Dry housing for a drone's computer at 305 m (3.07 MPa outside). Datum: its axis and the mounting face, z aft, mm.
- Back plate: flat, with an 82.1 recess 1.8 deep and a 56 opening for leads. Eight M3 screws on radius 48.
- Inside: two stacked 55 × 40 boards on M3 posts, 48 × 33 apart. They give off 7 W.
- Rear connectors: three M12 × 1 and two M10, each needing 10 of thread.
- Charging connector on the right: M12 × 1, seat 42.5 from the axis, at z 21 and 2 below the axis, 6 of thread.
- Accessory mount on top: flat foot 43 above the axis, two M3 screws at x ±7.5, z 38. It carries a lamp and a camera, about 0.3 kg.
- Room: radius 53.5 at the plate, 45.5 beyond z 12, length 49.
- Sea water; 300 a year.

Pressure and 7 W of heat both point to metal, and 6061-T6, anodised, does both jobs. The can is turned from a billet, so spigot, seal face and outer wall share one axis, then milled for the bore's outline and the side features.

The wall is 5 mm: 3.07 × 44.5 / 5 = 27 MPa. Under the top flat 3.5 mm remains, which gives 39 MPa. The 10 mm floor is twice as thick as the wall, which can hardly clamp it. Taken with a free edge, it sees 1.24 × 3.07 × 39.5² / 10² = 59 MPa at its middle before holes; even three times that at a hole's rim, about 180 MPa, stays under the alloy's yield of 240 MPa. The floor also gives the rear connectors their full thread. The boards' posts screw into blind holes in it, and it takes their heat to the water.

The mount's two screws go into the edge of that floor, at z 38. Further forward they would break through the wall.

On the right the bore has a flat, which leaves 6.5 mm of metal for the charging connector's thread.

The flange is 104 mm across and 6 mm thick. Its O-ring groove, mean radius 43.4 mm, lies inside the screws, and a 1.5 mm spigot centres the can.

The part in build123d (millimetres):

```python
"""Can. The computer's housing; z aft from its flange, y down.

BACK and the names in _Y and _Z count from the vehicle's nose and keel, y aft and z up.
"""

import math
from build123d import *

CAMERA_Z = 268
CHARGE_Y = 133
CHARGE_Z = 266
BACK = 100
PLATE_T = 12
HEAD_R = 52
GROOVE_W = 2.8
GROOVE_DEPTH = 1.5
CAN_R, CAN_WALL, CAN_LENGTH, CAN_FLOOR, CAN_SEAL_R, CAN_PILOT, JOINT_T = 44.5, 5, 43, 10, 43.4, (41, 1.5), 6
CAN_FLAT = 43
CAN_SIDE = 42.5
CAN_SIDE_WALL = 6.5
CHARGE_SEAT_D = 20
PORTS = [(x, 15) for x in (-22, 0, 22)]  # on the can's floor: x, and the height above its axis
CAN_ENTRIES = [(-26, -8), (26, -8)]  # tether, depth sensor
MOUNT_SCREW_X, MOUNT_SCREW_Y = 7.5, 150
CAN_SCREWS = [((HEAD_R - 4) * math.cos(a), CAMERA_Z + (HEAD_R - 4) * math.sin(a)) for a in map(math.radians, (-25, 20, 65, 115, 160, 205))]
CAN_LOW_SCREWS = [(x * (HEAD_R - 4) * math.sin(math.radians(20)), CAMERA_Z - (HEAD_R - 4) * math.cos(math.radians(20))) for x in (1, -1)]
MODULE_POST = (16.5, 24)
DOWN = (0, 0, -1)


def block(x0, x1, y0, y1, z0, z1):
    return Solid.make_box(x1 - x0, y1 - y0, z1 - z0, Plane((x0, y0, z0)))


def outline(*runs):
    """A closed wire in the XY plane: each run is a point or the points of a spline, and straight lines join them."""
    runs = [[Vector(*p) for p in (run if isinstance(run[0], (tuple, list)) else [run])] for run in runs]
    edges = []
    for run, after in zip(runs, runs[1:] + runs[:1]):
        if len(run) > 1:
            edges.append(Edge.make_spline(run))
        if (run[-1] - after[0]).length > 1e-6:
            edges.append(Edge.make_line(run[-1], after[0]))
    return Wire(edges)


def turned(*points):
    """A solid of revolution about z through (radius, z) points; a list among them is a spline."""
    with BuildPart() as piece:
        with BuildSketch(Plane.XZ):
            add(Face(outline(*points)))
        revolve(axis=Axis.Z)
    return piece.solid()


def bore(d, z0, z1, spots=((0, 0),)):
    return [Solid.make_cylinder(d / 2, z1 - z0, Plane((x, y, z0))) for x, y in spots]


def tapped(spots, face, way, thread, d=3):
    """Blind tapped holes from a face: the thread, then the rest of the drilled hole and its point."""
    core, deep = {3: 2.5, 4: 3.3, 6: 5}[d], thread + d / 2
    hole = turned((0, 0), (d / 2, 0), (d / 2, way * thread), (core / 2, way * thread), (core / 2, way * deep), (0, way * (deep + core * 0.18)))
    return [Pos(x, y, face) * hole for x, y in spots]


LONG_THREAD = 9
MODULE_POSTS = [(x * MODULE_POST[0], z * MODULE_POST[1]) for x in (1, -1) for z in (1, -1)]
POST_THREAD = 6.5


def seal_face(r):
    """A flange's face with its O-ring groove, from the inside out."""
    return [(r - GROOVE_W / 2, 0), (r - GROOVE_W / 2, GROOVE_DEPTH), (r + GROOVE_W / 2, GROOVE_DEPTH), (r + GROOVE_W / 2, 0)]


CAN_BORE_R = CAN_R - CAN_WALL
CAN_OUTSIDE = [(HEAD_R, 0), (HEAD_R, JOINT_T), (CAN_R, JOINT_T), (CAN_R, CAN_LENGTH - 1), (CAN_R - 1, CAN_LENGTH)]
CAN_HOLES = [(x, CAMERA_Z - z) for x, z in CAN_SCREWS + CAN_LOW_SCREWS]
CAN_Y = BACK + PLATE_T


def can_room():
    """The bore, with a flat that thickens the wall for the charging socket's thread."""
    with BuildSketch() as room:
        Circle(CAN_BORE_R)
        with Locations((CAN_SIDE_WALL - CAN_SIDE, 0)):
            Rectangle(20, 80, align=(Align.MAX, Align.CENTER), mode=Mode.SUBTRACT)
        fillet(room.vertices().filter_by(lambda v: v.X < 0), 12)
    return room.face()


floor, (pilot_r, pilot) = CAN_LENGTH - CAN_FLOOR, CAN_PILOT
with BuildPart() as can:
    add(turned((0, -pilot), (pilot_r, -pilot), (pilot_r, 0), *seal_face(CAN_SEAL_R), *CAN_OUTSIDE, (0, CAN_LENGTH)))
    extrude(Pos(Z=floor) * can_room(), floor + pilot, dir=DOWN, mode=Mode.SUBTRACT)
    add(tapped(MODULE_POSTS, floor, 1, POST_THREAD), mode=Mode.SUBTRACT)
    add(block(-30, 30, -60, -CAN_FLAT, JOINT_T + 4, CAN_LENGTH), mode=Mode.SUBTRACT)
    at = Plane((-CAN_SIDE, CAMERA_Z - CHARGE_Z, CHARGE_Y - CAN_Y), z_dir=(-1, 0, 0))
    add([at * bore(CHARGE_SEAT_D, 0, 5)[0], at * bore(12, -CAN_SIDE_WALL - 1, 0)[0]], mode=Mode.SUBTRACT)
    add(bore(3.4, 0, JOINT_T, CAN_HOLES) + bore(12, floor, CAN_LENGTH, [(x, -z) for x, z in PORTS]) + bore(10, floor, CAN_LENGTH, [(x, -z) for x, z in CAN_ENTRIES]), mode=Mode.SUBTRACT)
    for x in (1, -1):
        add(Pos(x * MOUNT_SCREW_X, -CAN_FLAT, MOUNT_SCREW_Y - CAN_Y) * Rot(X=-90) * tapped([(0, 0)], 0, 1, LONG_THREAD)[0], mode=Mode.SUBTRACT)

result = can.part
```
